This part joins a drone's propeller to its electric motor and turns at up to 6,200 rpm. The motor's front face is the datum: three M3 threads lie on a 19 mm circle, and a 6 mm shaft stands out 3 mm at the centre. The propeller's rear face must stand 21 mm ahead of the datum. Its hub is 30 mm across and 16 mm thick with an 8 mm bore, followed by a 1.6 mm washer and an M8 nut tapped 14 mm deep. Peak torque is 1.7 N·m and thrust 65 N, pulling forwards. The propeller has no pins and is driven by friction alone. It works outdoors in dust, and 40 are made a year.

Friction must carry 1.7 N·m. With a coefficient of 0.2 at a mean radius of about 10 mm, the nut has to clamp with 1.7 / (0.2 × 0.010) = 850 N, plus the 65 N of thrust that unloads the face. On an M8 thread's 36.6 mm² that is 25 MPa, so aluminium 6061-T6 is enough. The part is turned from bar in one piece, which keeps stud, shoulder and shaft bore in line, and then anodised.

The body is 28 mm across and 21 mm long. A 6.1 mm bore, 4 mm deep, centres it on the motor's shaft. Three screws hold it; each takes 1.7 / 0.0095 / 3 = 60 N of the torque. Their heads sit in 6 mm counterbores, 15 mm deep, so the hub lies flat.

The 8 mm stud is 29 mm long. Hub and washer use 17.6 mm, leaving 11.4 mm in the nut, about nine threads. Only the last 15 mm is threaded, so the hub centres mostly on plain stud.

The part in FreeCAD (millimetres):

```python
"""Prop driver."""

import FreeCAD as App
import Part
from FreeCAD import Vector
from math import cos, radians, sin

GLUE = 0.1  # play between shaft and bore, on the diameter; nothing is glued here
MOTOR_SHAFT = 6
DRIVER_D = 28
DRIVER_LENGTH = 21
DRIVER_BOLTS = 19
DRIVER_SEAT = 6
STUD = 8
STUD_LENGTH = 29
DRIVER_COUNTERBORE = 6
SHAFT_PILOT = 4
CLEAR = {2: 2.4, 2.2: 2.6, 2.5: 2.9, 3: 3.4, 4: 4.5}


def bolt_circle(d, count=4):
    return [(d / 2 * cos(radians(360 * (k + 0.5) / count)), d / 2 * sin(radians(360 * (k + 0.5) / count))) for k in range(count)]


def turned(profile):
    """A body of revolution from points of radius and height."""
    points = [Vector(r, 0, z) for r, z in profile]
    face = Part.Face(Part.makePolygon(points + [points[0]]))
    return face.revolve(Vector(0, 0, 0), Vector(0, 0, 1), 360)


STUD_END = DRIVER_LENGTH + STUD_LENGTH
DRIVER_OUTLINE = [(DRIVER_D / 2, 0), (DRIVER_D / 2, DRIVER_LENGTH - 0.5), (DRIVER_D / 2 - 0.5, DRIVER_LENGTH), (STUD / 2, DRIVER_LENGTH), (STUD / 2, STUD_END - 0.8), (STUD / 2 - 0.8, STUD_END)]

driver = turned([(0, 0), *DRIVER_OUTLINE, (0, STUD_END)])
driver = driver.cut(Part.makeCylinder((MOTOR_SHAFT + GLUE) / 2, SHAFT_PILOT))
for x, y in bolt_circle(DRIVER_BOLTS, 3):
    driver = driver.cut(Part.makeCylinder(CLEAR[3] / 2, DRIVER_SEAT, Vector(x, y, 0)))
    driver = driver.cut(Part.makeCylinder(DRIVER_COUNTERBORE / 2, DRIVER_LENGTH, Vector(x, y, DRIVER_SEAT)))

result = driver
Part.show(result)
```
